Your part joins a framed glass lid to its hinge pin and comes to rest against the stop that holds the lid open.

All sizes are from the pin's axis with the lid shut, y to the rear, z up, x = 0 at the hinge's middle. The lid's brass frame has its rear face at y = -1.8 and its top at z = 3.5, and the edge between them is rounded to 0.8 mm; the top flange runs forward to y = -5.5. The frame's ends meet in a butt seam at x = 13.3, which you must strap. The end to the right of it is closed only after glazing, when heat is no longer allowed.

The pin is 1.7 mm thick. Fixed knuckles leave 26.6 mm free between them. Seen from the lid, the stop is a flat face at y = 1, from z = 3.1 to 5.3, usable to 24.5 mm either side of the middle. It takes 180 N when someone pushes the open lid.

Production is 20,000 a year, for bedroom use, gold in colour.

Three jobs meet here: strap the seam, turn on the pin and strike the stop. One piece of 0.9 mm brass C260 from a progressive die does all three.

A flat plate, 49 mm long, seats on the frame's top and ends flush with its flange at y = -5.5. It spans the seam: soft-soldered on the long end of the frame, glued on the end that closes after glazing.

From the plate's middle a 26.4 mm tongue bends down the frame's back and curls into the knuckle. That leaves 0.2 mm of side play. The bore is 1.8 mm, 0.1 mm over the pin. Slots 0.9 mm wide with round ends free the tongue for bending.

Beside the tongue the plate runs on as two heels, 10.4 mm wide, which end at y = 1 and meet the stop on their cut edges. With 0.5 mm corners, 180 N gives 180 / (2 x 9.4 x 0.9) = about 11 MPa, low for brass.

The model, in CadQuery:

```python
"""Lid leaf."""

import math

import cadquery as cq

CHANNEL_W = 3.4  # height of the lid's frame
LID_FLANGE = 3.7
LEAF = 0.9
LEAF_R = 0.8
MIDDLE_L = 26.4
PIN_D = 1.7
PIN_PLAY = 0.1  # in all three knuckles
CURL = 285
SLOT_W = 0.9  # bend relief
AXIS_UP = 0.5  # above the rim of the box
LID_GAP = 0.6  # under the shut lid at the hinge, so that it lands on its front edge
BORE = PIN_D + PIN_PLAY
KNUCKLE_R = BORE / 2 + LEAF
BEND_ROOT = -KNUCKLE_R - LEAF_R  # where the tongue runs flat into the plate
PLATE_L = 49
PLATE_UP = LID_GAP + CHANNEL_W - AXIS_UP
PLATE_FRONT = -KNUCKLE_R - LID_FLANGE
PLATE_CORNER = 0.5
HEEL = 1  # past the pin's axis


def on_circle(radius, angle, center=(0, 0)):
    a = math.radians(angle)
    return (center[0] + radius * math.cos(a), center[1] + radius * math.sin(a))


def lid_plate():
    """The lap and the two heels, with the room for the tongue between them."""
    room = MIDDLE_L / 2 + SLOT_W
    slot = (MIDDLE_L + SLOT_W) / 2
    return (
        cq.Workplane("XY", origin=(0, 0, PLATE_UP))
        .moveTo(0, (HEEL + PLATE_FRONT) / 2)
        .rect(PLATE_L, HEEL - PLATE_FRONT)
        .extrude(LEAF)
        .moveTo(-room, HEEL)
        .lineTo(-room, BEND_ROOT)
        .threePointArc((-slot, BEND_ROOT - SLOT_W / 2), (-MIDDLE_L / 2, BEND_ROOT))
        .lineTo(MIDDLE_L / 2, BEND_ROOT)
        .threePointArc((slot, BEND_ROOT - SLOT_W / 2), (room, BEND_ROOT))
        .lineTo(room, HEEL)
        .close()
        .cutBlind(LEAF)
        .edges("|Z and (>Y or <Y)")
        .fillet(PLATE_CORNER)
    )


# The tongue: from the plate's edge round the bend, down and into the knuckle
bend = (BEND_ROOT, PLATE_UP - LEAF_R)
tongue = (
    cq.Workplane("YZ")
    .moveTo(BEND_ROOT, PLATE_UP)
    .threePointArc(on_circle(LEAF_R, 45, bend), on_circle(LEAF_R, 0, bend))
    .lineTo(-KNUCKLE_R, 0)
    .threePointArc(on_circle(KNUCKLE_R, 180 + CURL / 2), on_circle(KNUCKLE_R, 180 + CURL))
    .lineTo(*on_circle(BORE / 2, 180 + CURL))
    .threePointArc(on_circle(BORE / 2, 180 + CURL / 2), (-BORE / 2, 0))
    .lineTo(*on_circle(LEAF_R + LEAF, 0, bend))
    .threePointArc(on_circle(LEAF_R + LEAF, 45, bend), on_circle(LEAF_R + LEAF, 90, bend))
    .close()
    .extrude(MIDDLE_L / 2, both=True)
)

result = lid_plate().union(tongue)
```
